- Front half of a pocket toy's egg-shaped body; 200,000 a year.
- Datum: toy's middle x 0, seam y 0, floor z 0, face toward −y.
- Rear shell: same egg outline, z 11 to 65.2, 47.6 mm wide at z 33. Its groove lies 1.0 to 2.1 mm inside the skin, 1.2 deep. Four 2 × 8 mm screws, heads at y 3.6, pass 4.4 mm sockets, 2 deep, at x ±14.8, z 20.2 and x ±17.1, z 43.3.
- Screen frame: 25.6 × 17 mm, centre z 31.5, back at y −16.3; picture 20.4 × 10.2 mm behind it.
- Main board: front at y −9.4; 1.7 mm screws at x ±15.6, z 34.6; 1.6 mm locating holes at z 38.
- Legs: 6.4 mm posts at x ±6.5, flanges resting at z 14.4, sliding 1.1 mm; 3.8 mm stems above, whose shoulders, at z 19.3 at rest, stop them.
- Horn: 10 mm flange under z 62, on a 6 mm peg with a flat toward +x, 2.7 mm from its axis.
- Mane: its front half is cemented over the crown; 3.2 mm pegs, split at the seam, enter at x ±8.2 and end at z 60.6.
- Microphone: listens toward +x at y −7.5, z 26.5, in a rubber boot with a 5.4 mm waist at x 15.7 and a 2.8 mm snout that seals on a flat at x 18.8; the speaker's back needs a vent toward −x.
- Ears: oval necks, 9.1 × 6.2 mm, rising at 33 degrees from x ±17.5, z 53.8; flanges 3.2 mm further in.
- Legs, horn and ears are pulled with 70 N; a thumb also pushes a leg against its stop with 70 N.

This half has to locate many pieces at once, so I mould it in ABS with everything in one shot. The wall is 2 mm and most ribs are 1.2 mm, to limit sink marks on the skin.

Legs, horn and ears pass through notches in the seam. Flat seats beside the notches hold their flanges when the rear shell closes.

The screw bosses are 4.2 mm and stand 2 mm past the seam. They enter their sockets 1 mm before the 0.8 × 1 mm lip reaches its groove, so they guide it. Each screw reaches 6.4 mm into its boss, in a 1.6 mm pilot; less the 0.3 mm lead-in and the screw's 1.6 mm point, 4.5 mm of full thread holds.

The pocket's floor is 1.6 mm thick, with a 0.6 mm relief for the gate marks of the pieces that lie on it; 1 mm remains there. Two 1.4 mm pins locate the board before its screws go in.

Conical sound ports in both flanks need a side pin each. Everything else leaves the mould along y.

The part in build123d (millimetres):

```python
"""Front shell."""

import functools
import math
from build123d import *

EGG = [(0, 11), (6.5, 11.4), (12, 12.8), (18.8, 17.3), (22.9, 25.3), (23.8, 33), (22.2, 43.5), (18.8, 51.6), (14.7, 57.7), (8, 63.3), (0, 65.2)]  # radius, height
EGG_DEPTH = 0.92  # depth over width
WALL, RIB = 2, 1.2
DRAFT, BOSS_DRAFT = math.tan(math.radians(0.6)), math.tan(math.radians(1))  # ribs, bosses
VESTIGE = 0.6  # room for what is left of a gate
LEAD = 0.3  # lead-in chamfers
PLAY, RUNNING = 0.1, 0.2  # a side, of seated and of sliding pieces
LIP_IN, LIP_W, LIP_H = 1.1, 0.8, 1  # lap joint
BURIED = 24  # ribs and bosses run this far from the seam, into the wall
SHELL_SCREWS = [(s * x, z) for x, z in ((14.8, 20.2), (17.1, 43.3)) for s in (-1, 1)]
BOSS_D = 4.2
BOSS_PROUD = 2
SCREW_D = 2
PORT_Y, PORT_Z, PORT_CONE = -7.5, 26.5, [(18.6, 0.7), (22.4, 1.5)]  # sound ports in the flanks: x, radius
FACE_Z = 31.5
FRAME_W = 25.6
FRAME_H = 17
FRAME_R = 3
FRAME_BOW = (0.9, 0.7)  # rise of the long and of the short sides
POCKET_Y, POCKET_T = -16.3, 1.6  # floor under frame and lens
FACE_GATE_W = 2.4  # frame and lens are gated on their backs, over a relief in that floor
APERTURE, APERTURE_R = (20.4, 10.6), 1
BOARD_T, BOARD_Y = 1, -9.4
BOARD_SCREWS, BOARD_SCREW_D, BOARD_SCREW_L = [(-15.6, 3.1), (15.6, 3.1)], 1.7, 5
BOARD_PILOTS, BOARD_PILOT_D, BOARD_PILOT_L = [(-15.6, 6.5), (15.6, 6.5)], 1.4, 2.4
MANE_TOP = 67
MANE_PEG_X, MANE_PEG_D, PEG_END_Z = 8.2, 3.2, 60.6  # each half has half of either peg
HORN_PEG_D = 6
HORN_KEY = 2.7
CROWN_Z = 62
HORN_FLANGE_D = 10
EAR_ROOT, EAR_ANGLE = (17.5, 53.8), 33
EAR = [(-0.5, -4.7, 4.4, 3.1), (1, -5.6, 5, 3.3), (3, -6.2, 5.7, 3.4), (5.5, -6.1, 6.1, 3.4), (8, -5.3, 6, 3.3), (11, -3.7, 5.4, 2.9), (14, -1.7, 4.4, 2.1),
       (16, -0.1, 3.5, 1.3), (16.9, 0.9, 2.7, 0.7), (17.2, 1.5, 2.1, 0.25)]  # along, lower edge, upper edge, half thickness
EAR_SEAT, EAR_FLANGE, EAR_FLANGE_UP = -3.1, (1.5, 9.2, 11.6), 0.5  # flat seat in the shells; the flange along, across and high, and its middle
LEG_X, POST_D = 6.5, 6.4
SEAT_Z, GUIDE_Z, GUIDE_T = 14.4, 20.4, 1.6  # seat of the flange, rib that guides the stem
FLANGE_W = 7.6
STEM_D = 3.8
HOUSING_W = 2 * (LEG_X + RUNNING + RIB) + FLANGE_W
MIC_X = 14.2
BOOT_WAIST = 5.4
BOOT_L = 3
PORT_SEAT_X = 18.8
SNOUT_D = 2.8
SITS = (Align.CENTER, Align.CENTER, Align.MIN)


@functools.cache
def egg_line(inset=0.0):
    """The side line of the body from belly to crown, or a line that far inside it."""
    ends = [Vector(1, 0, 0), Vector(-1, 0, 0)]
    if not inset:
        return Edge.make_spline([Vector(r, 0, z) for r, z in EGG], ends, scale=False)
    skin = egg_line()
    return Edge.make_spline([skin @ (k / 16) + (skin % (k / 16)).cross(Vector(0, 1, 0)) * inset for k in range(17)], ends, scale=False)


@functools.cache
def egg(side, inset=0.0):
    """The front (-1) or rear (1) half of the body as a solid."""
    line = egg_line(inset)
    with BuildPart() as half:
        revolve(Face(Wire([line, Edge.make_line(line @ 1, line @ 0)])), Axis((0, 0, 0), (0, 0, side)), 180)
    return half.part.scale((1, EGG_DEPTH, 1), about=(0, 0, 0))


def seam_line(inset, y):
    """The outline of the body at the seam, that far inside it and moved to y."""
    return Wire([egg_line(inset), egg_line(inset).mirror(Plane.YZ)]).translate((0, y, 0))


def seam_band(outer, inner, y0, y1, lead=0.0):
    """A band that follows the seam between two insets, with a lead-in on its outer edge at y1."""
    if not lead:
        return Solid.extrude(Face(seam_line(outer, y0), [seam_line(inner, y0)]), (0, y1 - y0, 0))
    outside = Solid.make_loft([seam_line(outer, y0), seam_line(outer, y1 - lead), seam_line(outer + lead, y1)], ruled=True)
    return outside.cut(Solid.extrude(Face(seam_line(inner, y0 - 1)), (0, y1 - y0 + 2, 0)))


def across(y, x=0, z=0):
    """A sketch plane parallel to the seam."""
    return Plane((x, y, z), x_dir=(1, 0, 0), z_dir=(0, -1, 0))


def block(w, h, y0, y1, x=0, z=0, r=0, draft=DRAFT):
    """A block along y, w by h at y0, that widens toward y1."""
    with BuildPart() as part:
        for y, more in ((y0, 0), (y1, abs(y1 - y0) * draft)):
            with BuildSketch(across(y, x, z)):
                if r:
                    RectangleRounded(w + 2 * more, h + 2 * more, r + more)
                else:
                    Rectangle(w + 2 * more, h + 2 * more)
        loft(ruled=True)
    return part.part


def rib(w, h, y0, y1, x=0, z=0, edges=Axis.X, lead=LEAD):
    """A block whose tip at y0 has a lead-in on the two edges along that axis."""
    with BuildPart() as part:
        add(block(w, h, y0, y1, x, z))
        chamfer(part.faces().sort_by(Axis.Y)[0 if y0 < y1 else -1].edges().filter_by(edges), lead)
    return part.part


def turned(profile, x=0, z=0):
    """A round body along y from its (radius, y) points."""
    with BuildPart() as part:
        with BuildSketch(Plane((x, 0, z))):
            with BuildLine():
                Polyline((0, profile[0][1]), *profile, (0, profile[-1][1]), close=True)
            make_face()
        revolve(axis=Axis((x, 0, z), (0, 1, 0)))
    return part.part


def post(d, y0, y1, x=0, z=0, draft=BOSS_DRAFT):
    """A round boss or bore along y, d across at y0, that widens toward y1."""
    return turned([(d / 2, y0), (d / 2 + abs(y1 - y0) * draft, y1)], x, z)


def pilot(screw_d, y0, y1, x=0, z=0):
    """The hole of a thread-forming screw, with its lead-in at y0."""
    r, way = 0.4 * screw_d, math.copysign(1, y1 - y0)
    return turned([(r + LEAD, y0), (r, y0 + way * LEAD), (r - abs(y1 - y0) * DRAFT, y1)], x, z)


def barrel(inset, y0, y1, draft=DRAFT):
    """The bowed outline of the screen frame, inset, along y; it widens toward y1."""
    with BuildPart() as part:
        for y, less in ((y0, inset), (y1, inset - abs(y1 - y0) * draft)):
            w, h = FRAME_W / 2 - less, FRAME_H / 2 - less
            x, z = w - FRAME_BOW[1], h - FRAME_BOW[0]
            with BuildSketch(across(y, z=FACE_Z)) as outline:
                with BuildLine():
                    for s in (1, -1):
                        ThreePointArc((s * x, s * z), (0, s * h), (-s * x, s * z))
                        ThreePointArc((s * x, -s * z), (s * w, 0), (s * x, s * z))
                make_face()
                fillet(outline.vertices(), max(FRAME_R - less, 0.8))
        loft(ruled=True)
    return part.part


def keyed(d, key, length):
    """A peg or its hole along z with a flat on its +x side."""
    with BuildPart() as part:
        with BuildSketch():
            Circle(d / 2)
            split(bisect_by=Plane.YZ.offset(key), keep=Keep.BOTTOM)
        extrude(amount=length)
    return part.part


def ear_neck(x0, x1, more=0.0):
    """The section of the ear's root, larger by more, along the ear's axis."""
    _, low, high, thick = EAR[0]
    with BuildPart() as part:
        with BuildSketch(Plane((x0, 0, (low + high) / 2), x_dir=(0, 0, 1), z_dir=(1, 0, 0))):
            Ellipse((high - low) / 2 + more, thick + more)
        extrude(amount=x1 - x0)
    return part.part


def ear_place(side):
    return Pos(side * EAR_ROOT[0], 0, EAR_ROOT[1]) * Rot(0, -side * EAR_ANGLE, 0)


def at_both_ears(shape):
    """A shape drawn about the right ear, in its place and mirrored."""
    right = ear_place(1) * shape
    return [right, right.mirror(Plane.YZ)]


def leg_guides(side):
    """One shell's half of the leg housing: the seat of the flanges, the guide rib and three walls that carry it."""
    wall_x = (HOUSING_W - RIB) / 2
    with BuildPart() as guides:
        add(block(HOUSING_W, 4, 0, side * BURIED, z=SEAT_Z - 2.03))
        add(block(HOUSING_W, GUIDE_T, 0, side * BURIED, z=GUIDE_Z + GUIDE_T / 2 + 0.02))
        for x in (-wall_x, 0, wall_x):
            add(block(RIB, GUIDE_Z - SEAT_Z + 1, 0, side * BURIED, x, (GUIDE_Z + SEAT_Z) / 2))
    return guides.part


def flange_seats(side):
    """One shell's half of the flat seats for the flanges of horn and ears."""
    return [block(HORN_FLANGE_D + 3, 3, 0, side * BURIED, z=CROWN_Z + 1.5), *at_both_ears(block(3, EAR_FLANGE[2] + 0.4, 0, side * BURIED, EAR_SEAT + 1.5, EAR_FLANGE_UP))]


def lip_gaps(more):
    """The lap joint stops short of the legs, the crown and the ears, by more a side."""
    widths = (HOUSING_W, EGG[0][1]), (2 * MANE_PEG_X + MANE_PEG_D + 1, CROWN_Z + 2)
    return [*(block(w + 2 * more, 12, -2, 2, z=z, draft=0) for w, z in widths), *at_both_ears(block(8, EAR_FLANGE[2] + 2 * more, -2, 2, z=EAR_FLANGE_UP, draft=0))]


@functools.cache
def seam_openings():
    """What passes between the shells: leg posts and stems, ears, the horn's peg and the mane's pegs."""
    with BuildPart() as holes:
        with Locations((-LEG_X, 0, 0), (LEG_X, 0, 0)):
            with Locations((0, 0, EGG[0][1] - 1)):
                Cylinder(POST_D / 2 + RUNNING, 6, align=SITS)
            with Locations((0, 0, GUIDE_Z - 1)):
                Cylinder(STEM_D / 2 + RUNNING, GUIDE_T + 2, align=SITS)
        add(at_both_ears(ear_neck(EAR_SEAT - 0.5, 1, PLAY + 0.05)))
        add(horn_socket())
        with Locations((-MANE_PEG_X, 0, PEG_END_Z - 2), (MANE_PEG_X, 0, PEG_END_Z - 2)):
            Cylinder(MANE_PEG_D / 2 + PLAY, 7, align=SITS)
    return holes.part


def flank_port(side):
    """A conical sound port, drawn on outward as the pin that forms it."""
    (x0, r0), (x1, r1) = PORT_CONE
    return Pos(0, PORT_Y, PORT_Z) * Rot(0, 0, -90 * side) * turned([(r0, x0), (r1, x1), (r1 + 1, x1 + 20)])


def frame_pocket():
    """The seat of frame and lens, the opening in its floor, and the relief under their gates."""
    reach = FRAME_W - APERTURE[0]
    relief = block(reach, FACE_GATE_W + 2 * VESTIGE, POCKET_Y + VESTIGE, POCKET_Y - LEAD, APERTURE[0] / 2, FACE_Z, r=LEAD)
    return [barrel(-PLAY, POCKET_Y, -BURIED), block(*APERTURE, POCKET_Y + 2, POCKET_Y - 1, z=FACE_Z, r=APERTURE_R, draft=0), relief]


def horn_socket():
    return Pos(0, 0, CROWN_Z - 1) * keyed(HORN_PEG_D + 2 * PLAY, HORN_KEY + PLAY, MANE_TOP - CROWN_Z + 2)


with BuildPart() as fittings:
    add([leg_guides(-1), *flange_seats(-1)])
    add(barrel(-PLAY - RIB, POCKET_Y + POCKET_T, -BURIED))
    for x, z in SHELL_SCREWS:
        add(post(BOSS_D, 0, -BURIED, x, z))
        add(block(4, RIB, -0.5, -BURIED, x + math.copysign(3, x), z))
    for x, z in BOARD_SCREWS:
        add(post(2 * BOARD_SCREW_D + 0.2, BOARD_Y, -BURIED, x, FACE_Z + z))
    r, tip = BOARD_PILOT_D / 2, BOARD_Y + BOARD_PILOT_L
    for x, z in BOARD_PILOTS:
        add(turned([(r - LEAD, tip), (r, tip - 2 * LEAD), (r, BOARD_Y), (r + 0.2, BOARD_Y), (r + 0.4, -BURIED)], x, FACE_Z + z))
        add(block(RIB, 2, BOARD_Y - 0.3, -BURIED, x, FACE_Z + z - 1.2))
    # Seat round the port, with a ramp, and fork for the microphone's boot
    add(rib(4, SNOUT_D + 0.4, PORT_Y + SNOUT_D / 2 + 1.7, -BURIED, PORT_SEAT_X + 2, PORT_Z, Axis.Z, 1.5))
    add(block(RIB, BOOT_WAIST + 3.6, PORT_Y + BOOT_WAIST / 2, -BURIED, MIC_X + BOOT_L / 2, PORT_Z - 0.4))
    with BuildSketch(Plane((MIC_X, PORT_Y + 3, PORT_Z), x_dir=(0, 1, 0), z_dir=(1, 0, 0))):
        SlotCenterToCenter(6, BOOT_WAIST - PLAY)
    extrude(amount=BOOT_L, mode=Mode.SUBTRACT)
    add(egg(-1, WALL / 2), mode=Mode.INTERSECT)
with BuildPart() as lip:
    add(seam_band(LIP_IN, LIP_IN + LIP_W, 0, LIP_H, LEAD))
    add(lip_gaps(0.7), mode=Mode.SUBTRACT)
with BuildPart() as shell:
    add(egg(-1))
    add(egg(-1, WALL), mode=Mode.SUBTRACT)
    add(fittings.part)
    add(lip.part)
    add([turned([(BOSS_D / 2, 0), (BOSS_D / 2, BOSS_PROUD - LEAD), (BOSS_D / 2 - LEAD, BOSS_PROUD)], x, z) for x, z in SHELL_SCREWS])
    add(frame_pocket(), mode=Mode.SUBTRACT)
    add([pilot(SCREW_D, BOSS_PROUD, -9, x, z) for x, z in SHELL_SCREWS], mode=Mode.SUBTRACT)
    add([pilot(BOARD_SCREW_D, BOARD_Y, BOARD_Y + BOARD_T - BOARD_SCREW_L - 0.8, x, FACE_Z + z) for x, z in BOARD_SCREWS], mode=Mode.SUBTRACT)
    add([seam_openings(), flank_port(-1), flank_port(1)], mode=Mode.SUBTRACT)

result = shell.part
```
